Housing for a frameless servo motor in a robot's shoulder. Datum: its front face, against the motor's front shield.
- Shield: spigot 84.88, 3 deep; outside 109.8. On a 101 circle, six M5 screws tie the whole drive together and three M4 hold the shield.
- Stator: 85 across, at 14 to 50, with a 5.2 wide notch. End turns are 77 across and 8 long at each end, and need 3 of air.
- Rear bearing: 32 × 9 at 61 to 70, which must slide; a wave spring behind it.
- Brake at 73: three M3 on 50.
- Brake hood from 71: bore 75, four M3 on 83, outside 91.
- Leads pass to the rear, 33.8 off the axis; at the same radius an M3 screw earths the housing.
- Robot's base: a 110 bore with a slanted end takes, on the leads' side only, half the shield and up to 9 mm of this housing's front, bedded in heat paste.
- 130 W leaves mainly through the shield. Stator torque 10 N m; near 90 °C. 600 a year.

Heat decides the material: 6061 carries it from the stator to the front face. The first 31 mm are a thick flange, 109.8 across, that overlaps half the stator's seat and leads straight into the shield. Behind it the wall thins to a 91 barrel.

The stator is shrunk into a bore 0.09 under its size. Aluminium outgrows steel, and about 90 K of warming would use up that grip. An M5 set screw therefore enters the stator's notch and holds it at any temperature.

Stator bore and bearing seat are turned in one chucking, so the rotor runs true in its gap. The bearing's seat has 0.03 of play and lets the wave spring push. An 83 chamber gives the end turns their 3 mm of air.

The rear wall takes the brake's threads, a 5.5 hole for the leads and an earth screw. Its 74.97 spigot centres the hood.

The model, in build123d:

```python
"""Motor housing. Z runs along the drive's axis to the rear; the front face, the brief's datum, lies at z = 88."""

import math
from build123d import *

SLIP = 0.03
SHRINK = 0.09
CLEAR = {3: 3.4, 4: 4.5, 5: 5.5, 6: 6.6}
DRIVE_PILOT = 110
HOOD_THREAD_DEPTH = 7.5
DRIVE_BODY = DRIVE_PILOT - 0.2  # leaves 0.2 for heat paste in the base's 110 bore, which the flange's front enters
MOTOR_BEARINGS_AT = (89, 149)
MOTOR_FRONT = 88
MOTOR_FLANGE = 119
STATOR_AT = 102
HOOD_FRONT = 159
BRAKE_AT = 161
STATOR = 85
STACK = 36
END_TURNS = 77
MOTOR_BARREL = 91
HOOD_BORE = 75
WINDING_AIR = 3  # from the end turns to any metal
STATOR_NOTCH, STATOR_SCREW, STATOR_SCREW_AT = (5.2, 1.5), (5, 12), 112  # a set screw in the stack's notch holds it, however hot its seat runs
STATOR_BORE = STATOR - SHRINK
FLOATING_SEAT = 32 + SLIP
WAVE_SPRING_AT = 158
TIE_CIRCLE, TIE_SCREWS, SHIELD_SCREWS_AT = 101, 6, (30, 150, 270)
BRAKE_CIRCLE = 50
HOOD_CIRCLE = 83
LEAD_RADIUS = 33.8
LEAD_HOLE = 5.5
MOTOR_EARTH = 310
MOTOR_HOUSING = (
    [(DRIVE_BODY, MOTOR_FRONT, 0.5), (DRIVE_BODY, MOTOR_FLANGE, 0.5), (MOTOR_BARREL, MOTOR_FLANGE), (MOTOR_BARREL, HOOD_FRONT, 0.5), (HOOD_BORE - SLIP, HOOD_FRONT), (HOOD_BORE - SLIP, BRAKE_AT, 0.3)],
    [(STATOR_BORE, MOTOR_FRONT, 0.5), (STATOR_BORE, STATOR_AT + STACK), (END_TURNS + 2 * WINDING_AIR, STATOR_AT + STACK), (END_TURNS + 2 * WINDING_AIR, MOTOR_BEARINGS_AT[1]), (FLOATING_SEAT, MOTOR_BEARINGS_AT[1], 0.5),
     (FLOATING_SEAT, WAVE_SPRING_AT + 1), (27, WAVE_SPRING_AT + 1), (27, BRAKE_AT)],
)


def contour(corners, hollow=False):
    """An outline as (radius, z, arc radius) points, with its chamfers cut. ("R", r) between two corners joins them by an arc."""
    arcs = {k + 1: c[1] for k, c in enumerate(corners) if c[0] == "R"}
    plain = [(Vector(c[0] / 2, c[1]), c[2] if len(c) > 2 else 0, arcs.get(k, 0)) for k, c in enumerate(corners) if c[0] != "R"]
    face = Vector(1 if hollow else -1, 0)
    spots = [plain[0][0] + face, *(p for p, _, _ in plain), plain[-1][0] + face]
    points = []
    for k, (p, edge, arc) in enumerate(plain):
        cut = [p + (spots[k + side] - p).normalized() * edge for side in (0, 2)] if edge else [p]
        points += [(q.X, q.Y, arc if n == 0 else 0) for n, q in enumerate(cut)]
    return points


def half_section(outside, inside=None):
    """Half the section of a turned piece, in the XZ plane."""
    outer = contour(outside)
    inner = contour(inside, hollow=True) if inside else []
    first = [] if inner and inner[0][1] == outer[0][1] else [(0, outer[0][1], 0)]
    last = [] if inner and inner[-1][1] == outer[-1][1] else [(0, outer[-1][1], 0)]
    back = [(r, z, -(inner[k + 1][2] if k + 1 < len(inner) else 0)) for k, (r, z, _) in enumerate(inner)][::-1]
    loop = first + outer + last + back
    with BuildSketch(Plane.XZ) as sketch:
        with BuildLine():
            for a, b in zip(loop, loop[1:] + loop[:1]):
                if b[2]:
                    RadiusArc(a[:2], b[:2], -b[2])
                elif a[:2] != b[:2]:
                    Line(a[:2], b[:2])
        make_face()
    return sketch.sketch


def polar(radius, angle):
    return radius * math.cos(math.radians(angle)), radius * math.sin(math.radians(angle))


def circle_of(diameter, angles):
    """Points on a bolt circle; a whole number stands for so many, evenly spaced."""
    return [polar(diameter / 2, a) for a in ([360 / angles * k for k in range(angles)] if isinstance(angles, int) else angles)]


def drilled(points, face, depth, diameter, point=0.0, plane=Plane.XY):
    """Holes from the height face, depth deep (negative: downward), with a short cylinder of the diameter point at their end."""
    way = math.copysign(1, depth)
    with BuildPart(mode=Mode.PRIVATE) as holes:
        with Locations(*[plane * Location((x, y, face), (0 if way > 0 else 180, 0, 0)) for x, y in points]):
            Cylinder(diameter / 2, abs(depth), align=ON_BASE)
            if point:
                with Locations((0, 0, abs(depth))):
                    Cylinder(point / 2, 0.6 * point, align=ON_BASE)
    return holes.part


ON_BASE = (Align.CENTER, Align.CENTER, Align.MIN)
TIE_HOLES = circle_of(TIE_CIRCLE, TIE_SCREWS)
SHIELD_HOLES = circle_of(TIE_CIRCLE, SHIELD_SCREWS_AT)
BRAKE_HOLES, HOOD_HOLES, LEAD_AT = circle_of(BRAKE_CIRCLE, (90, 210, 330)), circle_of(HOOD_CIRCLE, (45, 135, 225, 315)), [(0, -LEAD_RADIUS)]
MOTOR_EARTH_HOLE = circle_of(2 * LEAD_RADIUS, [MOTOR_EARTH])
NOTCH_PLANE = Plane((0, STATOR / 2 - STATOR_NOTCH[1], STATOR_SCREW_AT), (1, 0, 0), (0, 1, 0))

with BuildPart() as housing:
    revolve(half_section(*MOTOR_HOUSING), Axis.Z)
    add(drilled(TIE_HOLES, MOTOR_FRONT, MOTOR_FLANGE - MOTOR_FRONT, CLEAR[5]), mode=Mode.SUBTRACT)
    add(drilled(SHIELD_HOLES, MOTOR_FRONT, MOTOR_FLANGE - MOTOR_FRONT, CLEAR[4]), mode=Mode.SUBTRACT)
    add(drilled(BRAKE_HOLES + MOTOR_EARTH_HOLE, BRAKE_AT, -13, 3), mode=Mode.SUBTRACT)
    add(drilled(LEAD_AT, BRAKE_AT, -13, LEAD_HOLE), mode=Mode.SUBTRACT)
    add(drilled(HOOD_HOLES, HOOD_FRONT, -HOOD_THREAD_DEPTH, 3, 2.5), mode=Mode.SUBTRACT)
    add(drilled([(0, 0)], 0, DRIVE_BODY / 2, STATOR_SCREW[0], plane=NOTCH_PLANE), mode=Mode.SUBTRACT)

result = housing.part
```
